A drone's camera unit, 0.15 kg, hangs from a plate on four soft links, which keep the rotors' vibration out of the picture. Design the link.

- Rotors turn at about 110 Hz in hover. The unit's natural frequency should be below 28 Hz, a quarter of that, and its sag under 1 mm.
- Upper plate and lower ear are each 2.2 mm thick, with facing surfaces 7.4 mm apart and holes 5.4 mm across in line; the lower one widens to 5.75 mm at its top.
- A safety pin, 2 mm thick, runs down the link's axis. Its head, 6.4 mm across, stands 2.1 mm below the lower ear's underside before the unit's weight comes on. It is held at the upper plate, and must stay clear of everything at the lower ear by 0.8 mm.
- A cover's corner stands 5.3 mm from the axis.
- It goes in by hand, without glue or tools.
- Stiffness should change little between 0 and 40 °C.
- Number needed: 400,000 a year.

At 28 Hz the four links together may have 0.15 kg x (2π x 28)² = 4.6 N/mm, or 1.16 N/mm each. A solid rubber post would be far stiffer, so the link is a hollow bulb that works by bending its wall. Silicone of 30 Shore A is soft and steady over this temperature range.

The bulb is 9.2 mm across with a 0.8 mm wall, which I estimate at 0.66 N/mm: 21 Hz and a sag of 0.56 mm, to be tested. It leaves 0.7 mm to the cover.

At each end a neck of 5.4 mm fits the hole, and behind it a tapered flange of 6.8 mm is pulled through and holds. The upper neck has a 2 mm bore that steadies the pin. The lower one is bored 3.8 mm, so the pin hangs 0.9 mm clear.

With its head 2.1 mm below the ear, the pin would come too close: less the 0.9 mm flange and 0.56 mm of sag, that leaves 0.64 mm, 0.16 mm short of the need. So I ask the pin's designer for a shank 0.6 mm longer, which sets the head 2.7 mm below the ear. That leaves 1.24 mm, and 0.8 mm even at the full 1 mm of sag.

That wide bore also lets the moulding off its core: the rubber stretches to twice the bore's width.

CAD program (CadQuery, mm):

```python
"""Damper. A hollow bulb of 30 Shore A; the gimbal hangs on four at about 21 Hz, a fifth of the rotors' speed."""

import math
import cadquery as cq

DAMPER_D = 9.2
DAMPER_HALF = 3.7
DAMPER_NECK, DAMPER_FLANGE, DAMPER_LIP = 5.4, 6.8, 0.9
DAMPER_WALL = 0.8
CATCH_RING = (2, 6.5, 0.25)
EAR_THICK = 2.2


def tan(degrees):
    return math.tan(math.radians(degrees))


DAMPER_END = DAMPER_HALF + EAR_THICK + DAMPER_LIP


def damper_hollow():
    """The upper neck holds the catch pin; the lower one stands 0.9 clear of it."""
    lower_neck = (
        cq.Workplane("XY", origin=(0, 0, -DAMPER_END))
        .circle(DAMPER_NECK / 2 - DAMPER_WALL)
        .extrude(DAMPER_END + DAMPER_HALF + 1)
    )
    upper_neck = cq.Workplane("XY").circle(CATCH_RING[0] / 2).extrude(DAMPER_END)
    return cq.Workplane("XY").sphere(DAMPER_D / 2 - DAMPER_WALL).union(lower_neck).union(upper_neck)


flange_z = DAMPER_END - DAMPER_LIP
flange_tip = DAMPER_FLANGE / 2 - DAMPER_LIP * tan(20)

# The neck with a drafted flange at each end
neck = (
    cq.Workplane("XZ")
    .polyline([
        (0, -DAMPER_END),
        (flange_tip, -DAMPER_END),
        (DAMPER_FLANGE / 2, -flange_z),
        (DAMPER_NECK / 2, -flange_z),
        (DAMPER_NECK / 2, flange_z),
        (DAMPER_FLANGE / 2, flange_z),
        (flange_tip, DAMPER_END),
        (0, DAMPER_END),
    ])
    .close()
    .revolve(360, (0, 0), (0, 1))
)

damper = cq.Workplane("XY").sphere(DAMPER_D / 2).union(neck).cut(damper_hollow())

result = damper
```
